This piece guides eight wires into metal forks on a jack's board and takes the 110 tool's 150 N blow. x runs rearward from the plug face, z up from the nose's underside, y from centre; mm.

- Wires: insulation to 1.2. Slots at x 16.8, 20.61, 24.42, 28.23; rows y ±5.2. Pairs use slots 1-2 and 3-4.
- Forks: 0.5 thick, 3.1 wide at the base, heads 2.6 at z 10.5, tips z 11.3. Wires must stop near z 7.3.
- Board top: z 2.3.
- Housing: nose ends x 12.3; its tab channel is 6.3 wide up to z 14.9, and a roof at z 4.5 spans y 4.15-5.9. Tray inside 14.2-14.5, outside 16.6, top z 5.3, end x 29.9. Side windows x 25.5-28.1, z 3.0-4.3; rear notches from x 28.7, z -0.85 to 0.35.

Keep offcuts out of the nose, and provide a hold for a later cover. V-0; 2,000,000 yearly.

Repeated blows call for a tough plastic: V-0 polycarbonate, moulded along the posts, with side slides for barbs, tenons and cover recesses.

Each slot is 0.7 wide, so it grips the insulation, and flares at both ends. The second and fourth posts rise to a point beside the channel, where they part a pair. The slot floor at z 7.3 stops the wire.

Grooves 0.6 wide hold the forks and back their heads. Below, a trench with a flared mouth finds all four tips of a row as the block comes down.

The walls beside the trench stand on the board and pass the blow into it. Toes under the nose's roof and tenons in the notches resist lifting; barbs resist sliding out. A shutter 6.1 wide fills the tab channel. The channel floor is cored from below to 1.2 thick.

The model, in FreeCAD:

```python
"""Terminal block."""

import FreeCAD as App
import Part
from FreeCAD import Vector
from math import atan, degrees, radians, sin, tan

DRAFT = 0.5
LEAN = tan(radians(DRAFT))
PLAY, ROOM = 0.1, 0.3  # clearances: between two mouldings, and where several sizes add up
NOSE_L = 12.3
WIDTH = 16.6
TRAY_X = 29.9
WALL = 1
TRAY_TOP = 5.3
BARB_X, BARB_L, BARB_Z, BARB_H, BARB_Y = 28, 2.4, 3.15, 1, 7.9
TENON_X, TENON_Y, TENON_Z, TENON_H = 28.9, 7.2, -0.75, 1
KEY_W = 6.3
WELL_W = 8.3
BAY_TOP = 4.5
BLOCK_X0, CROSS_X, REAR_X, BLOCK_X1 = NOSE_L + PLAY, 14.2, TRAY_X + PLAY, 31.4
ROW_IN, ROW_OUT, ROW_Y = 3.45, 7.1, 5.2
CHANNEL_Z, LEDGE_Z, SKIRT_Z, EDGE_R = 5.5, 6.7, -1.2, 0.3
SLOT_PITCH, SLOT_W, SLOT_Z = 3.81, 0.7, 7.3
SLOT_X = [16.8 + i * SLOT_PITCH for i in range(4)]
EAVE_Z, POST_Z, PEAK_Z, RIDGE_W, POINT_W = 12.3, 13, 14.5, 1, 0.3
BEVEL, FLARE, FLARE_ANGLE, THROAT_Z, FLARE_Z = 0.3, 0.45, 20, 10.5, 11.7
MIDDLE_X, RECESS_W, RECESS_DEPTH = sum(SLOT_X) / len(SLOT_X), 1.5, 0.6
GROOVE_L, GROOVE_W = 2.7, 0.6
TRENCH_W, VAULT_Z, TOE_X, CHEEK_Y, SOFFIT_Z = 1, 4.3, 10.8, 6.95, TRAY_TOP + ROOM / 2  # underside
SHUTTER_X, SHUTTER_Z, SHUTTER_TOP = 11.2, 11.9, 14.8
BOARD_Z = 1.3
BOARD_T = 1
TONGUE_W = 11.4
DECK_Z = BOARD_Z + BOARD_T

X_AXIS, Y_AXIS, Z_AXIS = Vector(1, 0, 0), Vector(0, 1, 0), Vector(0, 0, 1)


def prism(points, direction):
    """A closed outline, extruded."""
    return Part.Face(Part.makePolygon(points + points[:1])).extrude(direction)


def prism_x(outline, x0, x1):
    """A prism along X, from its outline in Y and Z."""
    return prism([Vector(x0, y, z) for y, z in outline], Vector(x1 - x0, 0, 0))


def prism_y(outline, y0, y1):
    """A prism along Y, from its outline in X and Z."""
    return prism([Vector(x, y0, z) for x, z in outline], Vector(0, y1 - y0, 0))


def edges_along(shape, axis):
    """The straight edges of a prism that run along an axis."""
    return [e for e in shape.Edges if abs(e.tangentAt(e.FirstParameter).dot(axis)) > 0.999]


def make_flare():
    """The lead-in at each end of a wire slot, which has its full width from z = 0 upward."""
    half, high, deep = SLOT_W / 2 + FLARE, PEAK_Z - FLARE_Z, FLARE_Z - THROAT_Z + PLAY
    turn = atan(3)  # the plan is a rhombus, three times as long as wide
    mouth = half * sin(turn)
    waist = mouth - LEAN * high
    throat = waist - tan(radians(FLARE_ANGLE)) * deep
    side = [(throat, -deep), (waist, 0), (mouth, high)]
    strip = prism_x(side + [(-y, z) for y, z in reversed(side)], -3 * half, 3 * half)
    return strip.rotated(Vector(), Z_AXIS, degrees(turn)).common(strip.rotated(Vector(), Z_AXIS, -degrees(turn)))


def make_groove():
    """Room for a fork's tines, from the ledge upward."""
    x, y, high = GROOVE_L / 2, GROOVE_W / 2, PEAK_Z - LEDGE_Z
    spread = LEAN * high
    across = prism_x([(-y, LEDGE_Z), (y, LEDGE_Z), (y + spread, PEAK_Z), (-y - spread, PEAK_Z)], -x, x)
    along = prism_y([(-x, LEDGE_Z), (x, LEDGE_Z), (x + spread, PEAK_Z), (-x - spread, PEAK_Z)], -y, y)
    # The corners are sharp at the ledge and grow rounder upward
    corners = []
    for i, (cx, cy) in enumerate([(x, y), (-x, y), (-x, -y), (x, -y)]):
        tip = Vector(cx, cy, LEDGE_Z)
        corners.append(Part.makeCone(0, spread, high, tip, Z_AXIS, 90).rotated(tip, Z_AXIS, 90 * i))
    return across.multiFuse([along] + corners).removeSplitter()


def make_trench():
    """Room for a row of forks under the ledge: a flared mouth finds their tips, and a funnel leads them into the grooves."""
    half, funnel = TRENCH_W / 2, (TRENCH_W - GROOVE_W) / 2
    side = [(half + PLAY + BEVEL, DECK_Z), (half + PLAY / 2, DECK_Z + 2 * BEVEL), (half, LEDGE_Z - funnel), (half - funnel, LEDGE_Z)]
    reach = REAR_X - MIDDLE_X
    top = reach - LEAN * (LEDGE_Z - DECK_Z)
    ends = prism_y([(-reach, DECK_Z), (reach, DECK_Z), (top, LEDGE_Z), (-top, LEDGE_Z)], -WIDTH / 2, WIDTH / 2)
    return prism_x(side + [(-y, z) for y, z in reversed(side)], -reach, reach).common(ends)


def skyline():
    """The block seen from the side: flat end posts, four wire slots, two points and the ridge between them."""
    foot, mouth = SLOT_W / 2, SLOT_W / 2 + LEAN * (EAVE_Z - SLOT_Z)
    points = [(BLOCK_X0, DECK_Z), (BLOCK_X0 + LEAN * (POST_Z - DECK_Z), POST_Z), (SLOT_X[0] - foot - FLARE, POST_Z)]
    for x, crest in zip(SLOT_X, (POINT_W, RIDGE_W, POINT_W, None)):
        points += [(x - mouth, EAVE_Z), (x - foot, SLOT_Z), (x + foot, SLOT_Z), (x + mouth, EAVE_Z)]
        if crest:
            points += [(x + (SLOT_PITCH - crest) / 2, PEAK_Z), (x + (SLOT_PITCH + crest) / 2, PEAK_Z)]
    points += [(SLOT_X[-1] + foot + FLARE, POST_Z), (BLOCK_X1 - BEVEL, POST_Z), (BLOCK_X1 - LEAN * (EAVE_Z - SOFFIT_Z), EAVE_Z), (BLOCK_X1, SOFFIT_Z)]
    return points + [(BLOCK_X1 - LEAN * (SOFFIT_Z - SKIRT_Z), SKIRT_Z), (REAR_X + LEAN * (DECK_Z - SKIRT_Z), SKIRT_Z), (REAR_X, DECK_Z)]


flare, groove, trench = make_flare(), make_groove(), make_trench()
inner, outer = ROW_IN + LEAN * (PEAK_Z - CHANNEL_Z), ROW_OUT - LEAN * (EAVE_Z - LEDGE_Z)
recess_y = ROW_OUT - RECESS_DEPTH

# Far half: cheek inside the tray, ledge over its wall, one row, the channel floor; then the rear and cross walls
block = prism_x([
    (0, DECK_Z), (CHEEK_Y, DECK_Z), (CHEEK_Y, SOFFIT_Z), (WIDTH / 2, SOFFIT_Z), (WIDTH / 2, LEDGE_Z), (ROW_OUT, LEDGE_Z), (outer, EAVE_Z),
    (outer - BEVEL, POST_Z), (recess_y, PEAK_Z), (inner, PEAK_Z), (ROW_IN, CHANNEL_Z), (0, CHANNEL_Z),
], BLOCK_X0, BLOCK_X1)
block = block.makeFillet(EDGE_R, [
    e for e in edges_along(block, X_AXIS)
    if e.CenterOfMass.y > PLAY and (SOFFIT_Z + CHANNEL_Z) / 2 < e.CenterOfMass.z < SLOT_Z
])
rear_wall = Part.makeBox(BLOCK_X1 - REAR_X, WIDTH / 2, SOFFIT_Z - SKIRT_Z, Vector(REAR_X, 0, SKIRT_Z))
cross_wall = prism_y(
    [(BLOCK_X0, CHANNEL_Z), (CROSS_X + LEAN * (POST_Z - CHANNEL_Z), CHANNEL_Z), (CROSS_X, POST_Z), (BLOCK_X0, POST_Z)],
    0, ROW_Y,
)
block = block.fuse(rear_wall).fuse(cross_wall).removeSplitter()

# Posts and slots
side = prism_y(skyline(), 0, WIDTH / 2)
side = side.makeFillet(EDGE_R, [e for e in edges_along(side, Y_AXIS) if abs(e.CenterOfMass.z - SLOT_Z) < PLAY])
block = block.common(side)
for x in (MIDDLE_X - SLOT_PITCH, MIDDLE_X + SLOT_PITCH):
    slope = prism_x(
        [(ROW_IN, EAVE_Z), (ROW_IN + BEVEL, PEAK_Z), (ROW_OUT, EAVE_Z + 2 * PLAY), (ROW_OUT, PEAK_Z + 1), (ROW_IN, PEAK_Z + 1)],
        x - SLOT_PITCH / 2, x + SLOT_PITCH / 2,
    )
    block = block.cut(slope)
for x in SLOT_X:
    for y in (ROW_IN, ROW_OUT):
        block = block.cut(flare.translated(Vector(x, y, FLARE_Z)))
for x in SLOT_X:
    block = block.cut(groove.translated(Vector(x, ROW_Y, 0)))
block = block.cut(trench.translated(Vector(MIDDLE_X, ROW_Y, 0)))

# Catch for a wire cap: a recess under a ramp
recess = prism_x(
    [(recess_y, LEDGE_Z), (WIDTH / 2, LEDGE_Z), (WIDTH / 2, PEAK_Z), (recess_y, PEAK_Z), (outer, THROAT_Z), (recess_y, THROAT_Z)],
    MIDDLE_X - RECESS_W / 2, MIDDLE_X + RECESS_W / 2,
)
block = block.cut(recess)

# A toe in the nose and a tenon in the tray hold the block down, a barb keeps it from sliding out
for x0, x1, y0, y1, z0, z1 in (
    (TOE_X, CROSS_X, WELL_W / 2, TONGUE_W / 2, DECK_Z, BAY_TOP - 2 * PLAY),
    (TENON_X, REAR_X + ROOM, TENON_Y, WIDTH / 2, TENON_Z, TENON_Z + TENON_H),
):
    hook = prism_y([(x0, z0), (x1, z0), (x1, z1), (x0 + BEVEL, z1), (x0, z1 - BEVEL)], y0, y1)
    block = block.fuse(hook)
barb = prism([
    Vector(BARB_X - BARB_L, CHEEK_Y, BARB_Z), Vector(BARB_X, CHEEK_Y, BARB_Z),
    Vector(BARB_X, BARB_Y, BARB_Z), Vector(BARB_X - EDGE_R, BARB_Y, BARB_Z),
], Vector(0, 0, BARB_H))
block = block.fuse(barb).removeSplitter()
block = block.fuse(block.mirror(Vector(), Y_AXIS)).removeSplitter()

# A shutter fills the channel of the plug's tab, so that no wire ends fall onto the springs
shutter = prism_y([
    (BLOCK_X0, VAULT_Z), (NOSE_L + WALL, VAULT_Z), (NOSE_L + WALL, POST_Z), (NOSE_L, POST_Z), (NOSE_L, SHUTTER_TOP),
    (SHUTTER_X + BEVEL, SHUTTER_TOP), (SHUTTER_X, SHUTTER_TOP - BEVEL), (SHUTTER_X, SHUTTER_Z), (NOSE_L, SHUTTER_Z),
], PLAY - KEY_W / 2, KEY_W / 2 - PLAY)
block = block.fuse(shutter)

# Vault under the channel floor
vault = Part.makeBox(REAR_X - BLOCK_X0, 2 * ROW_IN, VAULT_Z - DECK_Z, Vector(BLOCK_X0, -ROW_IN, DECK_Z))
result = block.cut(vault).removeSplitter()
Part.show(result)
```
